Each track of a small field robot is driven through a three-gear train in a closed, greased case, and this gear sits at both ends of it, on the motor's shaft and on the drive shaft. It meshes with an idler of 26 teeth, module 1.5 and 20 degrees, 8 mm wide, at 39 mm between centres, and the ratio is 1:1. Both shafts are 12 mm in diameter with a parallel key 4 mm wide and 12 mm long that stands 1.5 mm proud. The case leaves a radius of 23.5 mm and a length of 17.5 mm, but on the wall that the shafts come through, screw heads stand 2.2 mm into it, the nearest 13.7 mm from the axis. Torque is 2.6 N m in normal work and 5.5 N m in a jam, either way round, at up to 110 rpm. That makes 40 gears a year.

Equal gears at 39 mm centres mean 26 teeth of module 1.5, with a tip radius of 21 mm, inside the 23.5 mm allowed. I thin the teeth for 0.2 mm of backlash.

A jam puts 5.5 / 0.0195 = 282 N on a tooth. Over 8 mm of width the root stress is 282 / (8 × 1.5 × 0.35) = 67 MPa, well within C45 steel. The blank is turned, the teeth hobbed and the keyway broached, and oil protects the surface.

A 22 mm hub brings the length to 15 mm, so the whole 12 mm key is covered. The hub faces the wall with the screw heads and clears them by 2.7 mm. The keyway reaches 7.8 mm from the axis, 0.3 mm above the key, and leaves about 3 mm of hub over its corners.

An M4 set screw in the hub, opposite the key, stops the gear from creeping along the shaft. A 0.8 mm fillet joins hub and toothed disc, and the bore has a small lead-in at the hub end.

The model, in build123d:

```python
"""Shaft gear."""

import math
from functools import cache
from build123d import *

LEAD = 0.4  # lead-in chamfer
FOOT = (Align.CENTER, Align.CENTER, Align.MIN)


def polar(r, angle, x=0, y=0):
    return x + r * math.cos(math.radians(angle)), y + r * math.sin(math.radians(angle))


MODULE, GEAR_TEETH, BACKLASH = 1.5, 26, 0.2
GEAR_STEP = MODULE * GEAR_TEETH
GEAR_W = 8
GEAR_L = 15
GEAR_HUB_D = 22
GEAR_HUB_R = 0.8
GEAR_SET_AT = 11.5
KEY_W = 4
KEY_TOP = 7.8
JOURNAL_D = 12


@cache
def spur_teeth():
    """Involute teeth of 20 degrees, the first on +x."""
    pitch_r = GEAR_STEP / 2
    base, root, tip = pitch_r * math.cos(math.radians(20)), pitch_r - 1.25 * MODULE, pitch_r + MODULE
    involute = lambda r: math.degrees(math.tan(a := math.acos(base / r)) - a)
    half = lambda r: math.degrees((math.pi * MODULE - BACKLASH) / 4 / pitch_r) + involute(pitch_r) - involute(r)
    radii, step = [base + (tip - base) * k / 4 for k in range(5)], 360 / GEAR_TEETH
    with BuildSketch() as gear:
        with BuildLine():
            for a in (k * step for k in range(GEAR_TEETH)):
                Spline(*[polar(r, a - half(r)) for r in radii])
                ThreePointArc(polar(tip, a - half(tip)), polar(tip, a), polar(tip, a + half(tip)))
                Spline(*[polar(r, a + half(r)) for r in radii[::-1]])
                ThreePointArc(polar(base, a + half(base)), polar(root, a + step / 2), polar(base, a + step - half(base)))
        make_face()
    return gear.sketch


def radial(r, z, angle=0):
    """A place on a round face, for a hole toward the axis."""
    return Plane((*polar(r, angle), z), x_dir=(0, 0, 1), z_dir=(*polar(1, angle), 0))


def gear_blank(hub, bore):
    with BuildPart() as gear:
        extrude(spur_teeth(), GEAR_W)
        Cylinder(hub / 2, GEAR_L, align=FOOT)
        fillet(gear.edges().filter_by(GeomType.CIRCLE).filter_by(lambda e: abs(e.radius - hub / 2) < 0.01).sort_by(Axis.Z)[0], GEAR_HUB_R)
        with Locations((0, 0, GEAR_L)):
            CounterSinkHole(bore / 2, bore / 2 + LEAD, counter_sink_angle=90)
    return gear.part


@cache
def make_shaft_gear():
    """The same gear sits on the motor's shaft."""
    with BuildPart() as gear:
        add(gear_blank(GEAR_HUB_D, JOURNAL_D))
        Box(KEY_TOP, KEY_W, GEAR_L, align=(Align.MIN, Align.CENTER, Align.MIN), mode=Mode.SUBTRACT)
        with Locations(radial(GEAR_HUB_D / 2, GEAR_SET_AT, 180)):
            Hole(4 / 2, GEAR_HUB_D / 2)  # tapped M4
    return gear.part


result = make_shaft_gear()
```
